The dirty water of a cleaning robot, 40 L up to a level switch, is collected under a vacuum of 0.15 bar in a bay 430 × 402 mm wide. With the bay's centre and its shelf as datum, a 50 mm air pipe must come up dry from a turbine below, 42 mm to the right and 62 ahead; a hand opening 26 ahead is sealed against a cover panel at 383, which has a 244 mm hole and a 10 mm sponge ring squeezed to 6.5; inside that hole a loose 236 mm lid, on a gasket 194 to 224 mm across, shuts the opening; the inlet (43 mm) enters the rear wall at 38, the drain (38 mm) 66 to the right at 24, and the switch (22 mm hole) the front wall 60 to the right at 290. Four M6 points on 340 × 240 mm hold it down, two more at 328, 150 out and 92 back, carry the panel, inserts can't be moulded in, and 500 are made a year.

Vacuum rules the shape: on a floor of 424 × 396 mm, 0.15 bar pushes with 2.5 kN. The walls are 8 mm HDPE, with upright flutes in all four sides and a 24 mm high rib moulded into the floor to stiffen them.

The air pipe would normally pierce the floor, with a weld that is always under water. Here the floor itself rises as a hollow tower, 100 mm wide inside at the foot and 64 at the top. The pipe passes through a hole in its top at 310 mm, 20 above the switch level, so that weld stays dry. The taper lets the mould draw.

A neck of 296 mm carries the sponge ring and, inside it, the lid's gasket. Its 190 mm mouth lets an arm in for rinsing. The drain's bore is level with the floor, so little dirt stays behind.

The tank is rotomoulded in a mould parted at half height. Mouth and ports are cut afterwards, with countersunk holes for spin-welded threaded bosses.

CAD program (build123d, mm):

```python
"""Recovery tank. The origin lies 780 below the shelf's top and 204 ahead of the bay's centre; -y is ahead, and -x is to the right."""

import math
from build123d import *

def facing(way, *points):
    """Places whose z points that way: out of the wall in which a port or boss sits."""
    return [Pos(*p) * way for p in points]


def grid(dx, dy, z=0):
    return [Pos(sx * dx / 2, sy * dy / 2, z) for sx in (SIDES if dx else (0,)) for sy in (SIDES if dy else (0,))]


def each(outer, inner):
    """The inner pattern at every outer place."""
    return [a * b for a in outer for b in inner]


SIDES = (1, -1)
UP = Rot(0, 0, 0)
DOWN = Rot(180, 0, 0)
FRONT = Rot(90, 0, 0)
REAR = Rot(-90, 0, 180)
SHOULDER_Z = 1106
TAIL_Y = 490
CAP_T = 3
HATCH_Z = 1166
SUMP_T = 8
BODY_T = 62
BODY_R = 14
SUMP, SUMP_Y, SUMP_Z, SUMP_R = (424, 396, 328), 204, 780, 35  # the recovery tank, nominally 50 L
NECK_D = 296
NECK_Y = 178
NECK_R = 12
MOUTH_D = 190
WELL_SQUEEZED = 6.5
NECK_Z = HATCH_Z - CAP_T - WELL_SQUEEZED
FLUTE_R, FLUTE_DEPTH, FLUTE_PITCH = 30, 7, (250, 130)
STANDPIPE_AT = (-42, 142)
STANDPIPE_D = 50
TOWER_D, TOWER_Z = (100, 64), 1090  # the standpipe hangs dry in a tower that is moulded up from the floor, and is welded to its top, above the highest water; its bore at foot and top
TOWER_DRAFT = math.degrees(math.atan2((TOWER_D[0] - TOWER_D[1]) / 2, TOWER_Z - SUMP_T - SUMP_Z))
FLOOR_RIB, FLOOR_RIB_Y = (330, 46, 24), 250
FULL_Z = 1070
RISER_D = 43
SPIGOT_D, SPIGOT_BORE, SPIGOT_Z = 38, 32, 818  # for 38 mm hose
DRAIN_X = -66
DRAIN_Z = SUMP_Z + SUMP_T + SPIGOT_BORE / 2
PORT_D = 22
BOSS_D = 18
BOSS_CONE = 4
WELL_Y = TAIL_Y - BODY_T
SUMP_TOP, SUMP_FRONT, SUMP_REAR = SUMP_Z + SUMP[2], SUMP_Y - SUMP[1] / 2, SUMP_Y + SUMP[1] / 2
HEAD_T = 2
HEAD_Z = SHOULDER_Z + HEAD_T
OUTLET, CLEAN_LEVEL, SUMP_LEVEL = facing(FRONT, (78, WELL_Y, 205), (-162, WELL_Y, 225), (-60, SUMP_FRONT, FULL_Z))
SUMP_INSERTS = each([Pos(0, SUMP_Y, SUMP_Z) * DOWN], grid(340, 240))
SPIGOT, DRAIN = facing(REAR, (0, SUMP_REAR, SPIGOT_Z), (DRAIN_X, SUMP_REAR, DRAIN_Z))
CAP_POSTS = facing(UP, *[(s * 150, y, HEAD_Z) for y in (-4, 296) for s in SIDES])


def bores(places, d, depth, above=0):
    """What a drill takes out at each place, down from its face."""
    return [p * Solid.make_cylinder(d / 2, depth + above, Plane.XY.offset(-depth)) for p in places]


def rod(d, z0, z1, x=0, y=0):
    return Solid.make_cylinder(d / 2, z1 - z0, Plane((x, y, z0)))


def boss_seats(places, d):
    """The countersunk holes in a tank's skin that bosses are spun into."""
    return [p * turned((0, 1), (d + 2 * BOSS_CONE + 2, 1), (d, -BOSS_CONE), (d, -12), (0, -12)) for p in places]


def half_section(*corners):
    """A turned piece's section from its corners, each a diameter and a height."""
    return Face(Wire.make_polygon([(d / 2, 0, z) for d, z in corners]))


def creases(part):
    """The edges at which two faces meet at an angle."""
    sides = {}
    for face in part.faces():
        for edge in face.edges():
            sides.setdefault(edge, []).append(face.normal_at(edge @ 0.5))
    return [edge for edge, normals in sides.items() if len(normals) == 2 and normals[0].get_angle(normals[1]) > 10]


def floor_cores(wall):
    """What the mould raises from the tank's floor: the tower, and a rib that the water passes at both ends."""
    grow = 2 * wall / math.cos(math.radians(TOWER_DRAFT))
    with BuildPart() as tower:
        top = TOWER_Z - SUMP_T + wall
        revolve(half_section((0, SUMP_Z), (TOWER_D[0] + grow, SUMP_Z), (TOWER_D[1] + grow - 2 * wall * math.tan(math.radians(TOWER_DRAFT)), top), (0, top)), Axis.Z)
        fillet(tower.edges().sort_by(Axis.Z)[-1], 3 + wall)
    with BuildPart() as rib:
        with BuildSketch(Plane.XY.offset(SUMP_Z)), Locations((0, FLOOR_RIB_Y)):
            SlotOverall(*(size + 2 * wall / math.cos(math.radians(15)) for size in FLOOR_RIB[:2]))
        extrude(amount=FLOOR_RIB[2] + wall, taper=15)
        fillet(rib.faces().sort_by(Axis.Z)[-1].edges(), 8 + wall)
    return [Pos(STANDPIPE_AT) * tower.part, rib.part]


def sump_form(wall=0):
    with BuildPart() as form:
        with BuildSketch(Plane.XY.offset(SUMP_Z + wall)) as plan:
            with Locations((0, SUMP_Y)):
                Rectangle(SUMP[0] - 2 * wall, SUMP[1] - 2 * wall)
                out = 2 * (FLUTE_R - FLUTE_DEPTH)
                with Locations(*grid(FLUTE_PITCH[0], SUMP[1] + out), *grid(SUMP[0] + out, FLUTE_PITCH[1])):
                    Circle(FLUTE_R + wall, mode=Mode.SUBTRACT)
            fillet([v for v in plan.vertices() if abs(v.X) > SUMP[0] / 2 - wall - 1 or abs(v.Y - SUMP_Y) > SUMP[1] / 2 - wall - 1], SUMP_R - wall)
        extrude(amount=SUMP[2] - 2 * wall)
        add(floor_cores(wall), mode=Mode.SUBTRACT)
        fillet(creases(form.part), BODY_R - wall)
        add(rod(NECK_D - 2 * wall, SUMP_TOP - 12, NECK_Z - wall, 0, NECK_Y))
        fillet(max(creases(form.part), key=lambda e: e.center().Z), NECK_R - wall)
        fillet(creases(form.part), 6 + wall)
    return form.part


def turned(*corners):
    with BuildPart() as piece:
        revolve(half_section(*corners), Axis.Z)
    return piece.part


with BuildPart() as tank:
    add(sump_form())
    add(sump_form(SUMP_T), mode=Mode.SUBTRACT)
    add([rod(MOUTH_D, NECK_Z - 10, NECK_Z, 0, NECK_Y), rod(STANDPIPE_D, TOWER_Z - 10, TOWER_Z, *STANDPIPE_AT)], mode=Mode.SUBTRACT)
    add(boss_seats(SUMP_INSERTS + CAP_POSTS[2:], BOSS_D) + bores([SPIGOT], RISER_D, 10) + bores([DRAIN], SPIGOT_D, BODY_R) + bores([SUMP_LEVEL], PORT_D, 10), mode=Mode.SUBTRACT)

result = tank.part
```
